- Anchors the lift chain to a truck's fork carriage, and stiffens the cross plate that it lies on.
- Datum: the carriage's centre plane, and the rear face and top edge of the cross plate.
- The cross plate is 30 mm thick. Side plates stand 172 mm each side of centre.
- Chain stud: M16, upright, 85 mm left of centre and 16 mm ahead of the rear face. It pulls up with 18.5 kN; its nuts sit below, in a notch 84 mm wide in the cross plate.
- A tilt cylinder pushes the cross plate backward with 50 kN, 110 mm below its top edge.
- Two tilting arms, 129 to 169 mm each side of centre, swing to within 33 mm of the rear face's plane.
- 200 a year; welded and painted with the carriage.

The chain's pull must cross a notch where the cross plate gives no support, so the shelf has to be a beam in its own right. It is cut from 40 mm S355 plate and is 344 mm long, from side plate to side plate.

If it were only resting on its ends, 18.5 kN at 87 mm from one of them would give 1.2 kNm. Beside the 17.5 mm stud hole, 28.5 mm of the 46 mm depth remain, a modulus of 7.6 cm³, so the stress is 158 MPa. The welds bring it lower.

Behind the swinging arms the shelf is only 30 mm deep, which leaves them 3 mm. Between them it widens to 46, and this leaves 21 mm of steel ahead of the stud's hole. Rounded steps join the two depths.

Welded along the cross plate's top, the shelf also acts as its flange against the push of the tilt cylinder.

The part in OpenSCAD (millimetres):

```openscad
// Anchor shelf. The cross plate's rear face lies at y = 1190 and its top edge at z = 0; +y points ahead.

$fn = 96;
eps = 0.01;

CLEAR_16 = 17.5;  // ISO 273, medium
OUTER_X = 372;
STAGE_STEP = 60;
INNER_X = OUTER_X - 2 * STAGE_STEP;
FREE_AT = [-85, 1143];
CARRIAGE_X = INNER_X - STAGE_STEP;
CARRIAGE_T = 20;
CARRIAGE_IN = CARRIAGE_X - CARRIAGE_T;
LOW_CROSS_Y = 1190;
LOW_CROSS_T = 30;
ANCHOR_SHELF_T = 40;
CARRIAGE_ANCHOR_Y = 1206;
ARM_T = 40;
ARM_GAP = 3;
ARM_X = CARRIAGE_IN - ARM_GAP - ARM_T;

front = LOW_CROSS_Y + LOW_CROSS_T;
nose_x = ARM_X - 25;
nose_y = 16;
corner_r = 15;
// The nose's flanks run on down to the rear face
foot_x = ARM_X - 5 + LOW_CROSS_T * 20 / nose_y;

module nose() {
    offset(r = corner_r) offset(delta = -corner_r)
        polygon([
            [foot_x, LOW_CROSS_Y],
            [nose_x, front + nose_y],
            [-nose_x, front + nose_y],
            [-foot_x, LOW_CROSS_Y]
        ]);
}

module outline() {
    // Round the inner corners between nose and plate
    offset(r = -corner_r) offset(delta = corner_r)
        union() {
            translate([-CARRIAGE_IN, LOW_CROSS_Y])
                square([2 * CARRIAGE_IN, LOW_CROSS_T]);
            nose();
        }
}

// Through holes along z
module holes(points, d) {
    for (p = points)
        translate([p[0], p[1], -eps])
            cylinder(d = d, h = ANCHOR_SHELF_T + 2 * eps);
}

difference() {
    linear_extrude(ANCHOR_SHELF_T) outline();
    holes([[FREE_AT[0], CARRIAGE_ANCHOR_Y]], CLEAR_16);
}
```
